Each of a robot's three wrist motors stands on a plate that also closes the gear pocket below it. We need 600 plates a year, all alike. Origin on the motor's axis, at the plate's upper face.

- Motor: 110 mm spigot, 4 long; 12 mm flange with four M8 × 20 screws on a 145 mm circle at 45°. Its pinion, 85 mm across, enters with it.
- Idler pin: 20 mm, at (−90, 0), fixed in the aluminium housing and steadied at its upper end here. It must not creep out.
- Pocket: open from x = −105 to 72, y ±78. The housing's M8 threads are at (−70, ±92) and (52, ±92), 12.7 mm below the origin.
- A wall stands at x = −123.

The pin pushes sideways with about 500 N at peak. Grease inside, oil mist outside.

What matters is the 90 mm between motor and idler pin, since it sets the mesh. Both holes are therefore finished in one plate: a 110 mm bore for the spigot, which also lets the 85 mm pinion through, and a reamed hole for the pin. The housing screws have 9 mm holes. If the plate shifts in that play it swings about the pin, and the distance stays.

The plate is S235, 12.7 mm thick, milled from a laser-cut blank. The M8 × 20 motor screws get 8 mm of thread, which is enough in steel.

At 204 × 208 mm with cut corners it laps the pocket by 7 mm at the tight end and 17 or more elsewhere, and stays 11 mm off the wall. An M8 thread 17 mm beside the pin takes a screw and a washer that laps over the pin's end. Paint keeps off rust.

CAD program (CadQuery, mm):

```python
"""Motor plate."""

import math
import cadquery as cq

LEAD_IN, LEAD_ANGLE = 0.8, 30  # on the radius at the mouth of a bore, and its slope from the axis
CLEARANCE = {3: 3.4, 4: 4.5, 5: 5.5, 6: 6.6, 8: 9, 10: 11, 12: 13.5, 16: 17.5, 20: 22}


def mirrored(half):
    """An outline from its half at +y."""
    return [*half, *((x, -y) for x, y in reversed(half))]


def lead_in(d, z=0):
    """The outline of a bore's mouth at the height z, from the face down."""
    return [(d / 2 + LEAD_IN, z), (d / 2, z - LEAD_IN / math.tan(math.radians(LEAD_ANGLE)))]


KEEPER_SCREW = 8
KEEPER_REACH = 7
MOTOR_CIRCLE, MOTOR_SCREW, MOTOR_SPIGOT = 145, 8, 110

GEAR_MODULE = 2.5
PINION_TEETH, IDLER_TEETH = 32, 40
PLATE = 12.7
POD_HALF = 104
POD_NOSE = 92
POD_TAIL = -112
IDLER_AT = -GEAR_MODULE * (PINION_TEETH + IDLER_TEETH) / 2
IDLER_BORE = 20
PLATE_SCREWS = [(x, y) for x in (-70, 52) for y in (-92, 92)]
MOTOR_PLATE_OUTLINE = mirrored([(POD_NOSE, POD_HALF - 30), (POD_NOSE - 30, POD_HALF), (POD_TAIL + 30, POD_HALF), (POD_TAIL, POD_HALF - 30)])
WRIST_KEEPER = (IDLER_AT, IDLER_BORE / 2 + KEEPER_REACH)


def make_motor_plate():
    mouth, throat = lead_in(MOTOR_SPIGOT)
    pilot_mouth = (
        cq.Workplane("XZ")
        .polyline([(0, 0), mouth, throat, (0, throat[1])])
        .close()
        .revolve(360, (0, 0), (0, 1))
    )
    return (
        cq.Workplane("XY")
        .polyline(MOTOR_PLATE_OUTLINE)
        .close()
        .extrude(-PLATE)
        # Motor pilot
        .pushPoints([(0, 0)])
        .hole(MOTOR_SPIGOT)
        .cut(pilot_mouth)
        # Motor screws
        .polarArray(MOTOR_CIRCLE / 2, 45, 360, 4)
        .hole(MOTOR_SCREW)
        # Housing screws
        .pushPoints(PLATE_SCREWS)
        .hole(CLEARANCE[8])
        # Idler pin
        .pushPoints([(IDLER_AT, 0)])
        .hole(20.02)
        # Keeper screw
        .pushPoints([WRIST_KEEPER])
        .hole(KEEPER_SCREW)
    )


result = make_motor_plate()
```
